- Sets the running play of one plastic guide pad in a telescopic mast; 48 to a machine, 9,600 a year, plus dealers' spares.
- Lies between the pad's back and a painted steel wall.
- Datum: the wall's end. The pad's back covers 50 mm from there and is 24 wide, but it is pocketed: only its rim and ribs, about half of that area, bear on the shim; its lip hooks 5 mm down over the end.
- An M5 screw passes through wall and shim into the pad, 10 mm from the end.
- The walls stand 10 mm apart, the pad is 8.1 thick, and 0.25 mm of play is wanted after paint. Pads wear and walls vary.
- Press: up to 3.7 kN.
- Grease, water and grit; changed by hand with the pad.

Play has to be set pad by pad, so the shim is a plain plate cut in several thicknesses from one outline. The nominal one is 1.5 mm: 10 less 8.1 and 0.25 leaves 1.65, and the paint takes some of that. The range runs from 0.5 to 3 mm; at 3 mm the pad's lip still hooks 2 mm over the wall.

Stainless 304 needs no coating, which would alter the thickness, and it doesn't rust under the pad.

The plate backs almost the whole pad, 49 × 24 mm. The pad's rim and ribs touch about 590 mm² of it, so 3.7 kN presses with about 6 MPa, which is little for the plastic and less for the steel. It stops 0.5 mm short of the wall's end, clear of the lip. A closed 5.5 mm hole, not a slot, keeps it on the screw when the mast moves. Laser cutting suits the number and needs no tool for each thickness.

The part in CadQuery (millimetres):

```python
"""Pad shim."""

import cadquery as cq

CLEAR = {3: 3.4, 4: 4.5, 5: 5.5, 6: 6.6, 8: 9, 10: 11, 12: 13.5, 16: 17.5}  # clearance holes by thread
PAD = (50, 24)
PAD_SCREW = 10
SHIM_T = 1.5  # chosen from 0.5 to 3 for each pad, to leave 0.25 of play on the coated sections
PAD_RIM = 3

shim = (
    cq.Workplane("XY")
    .center(-PAD[0] / 2, 0)
    .rect(PAD[0] - 1, PAD[1])
    .extrude(-SHIM_T)
    .edges("|Z")
    .fillet(PAD_RIM + 1)
    .cut(cq.Workplane("XY").center(-PAD_SCREW, 0).circle(CLEAR[5] / 2).extrude(-SHIM_T))
)

result = shim
```
